- Five of these stand inside a flat suction box, 272 mm apart, and stop its roof and floor from being drawn together by 0.1 bar. The blower can also be reversed, and then up to 0.1 bar pushes roof and floor apart.
- Roof and floor are aluminium sheet with 74 mm between them. The floor is 3 mm thick when finished; its lower face must end up smooth.
- The box is 1,160 mm wide inside, along the rib.
- Air enters at one place through a 78 mm pipe and must reach every bay almost freely.
- The two outer ribs also stand under the pillars by which the box hangs, 243 mm either side of the middle. Pressing the box onto cans brings about 1.5 kN in all.
- Each rib must find its own place for welding.
- 1,000 a year.

Suction puts 0.01 MPa x 272 mm = 2.7 N on each millimetre of rib, a small load, so much of the rib can be open. It is a laser-cut strip of 3 mm 5052, the same sheet as the box, 1,146 mm long and 74 mm high.

Eight windows of 100 x 44 mm let the air across. Together they open about 32,400 mm², nearly seven times the inlet pipe, so the far bays are hardly starved. Strips of 15 mm remain above and below, and 35 mm posts between windows. The posts carry about 3.5 MPa. Each pillar brings at most 375 N about 10 mm beside a post.

Four 30 mm tabs drop 3 mm into slots in the floor. They locate the rib, and are welded there and dressed flush. Each tab sits under a post, where the load comes down, not under a window. The ends stop 7 mm short of the box's sides. The upper edge is welded to the roof, so that the rib also ties roof and floor together when the box is blown. An outer tab then holds 2.7 N/mm over some 310 mm, about 840 N, which is 9 MPa in its 90 mm².

CAD program (CadQuery, mm):

```python
"""Pickup rib."""

import cadquery as cq

PICKUP_W = 1166
PICKUP_H = 80
SHEET_T = 3
RIB_TABS = (-405, -135, 135, 405)
TAB_W = 30
RIB_H = PICKUP_H - 2 * SHEET_T


def pickup_rib():
    """Drawn lying flat: x runs along the rib from its middle, y upward from half its height. Its tabs are welded into the box's floor and dressed flush"""
    a, b = PICKUP_W / 2 - 10, RIB_H / 2
    tabs = (
        cq.Workplane("XY")
        .pushPoints([(x, -b) for x in RIB_TABS])
        .rect(TAB_W, 2 * SHEET_T)
        .extrude(SHEET_T)
    )
    windows = (
        cq.Workplane("XY")
        .rarray(135, 1, 8, 1)
        .rect(100, 44)
        .extrude(SHEET_T)
        .edges("|Z")
        .fillet(20)
    )
    return (
        cq.Workplane("XY")
        .rect(2 * a, RIB_H)
        .extrude(SHEET_T)
        .edges("|Z")
        .fillet(3)
        .union(tabs)
        .cut(windows)
    )


result = pickup_rib()
```
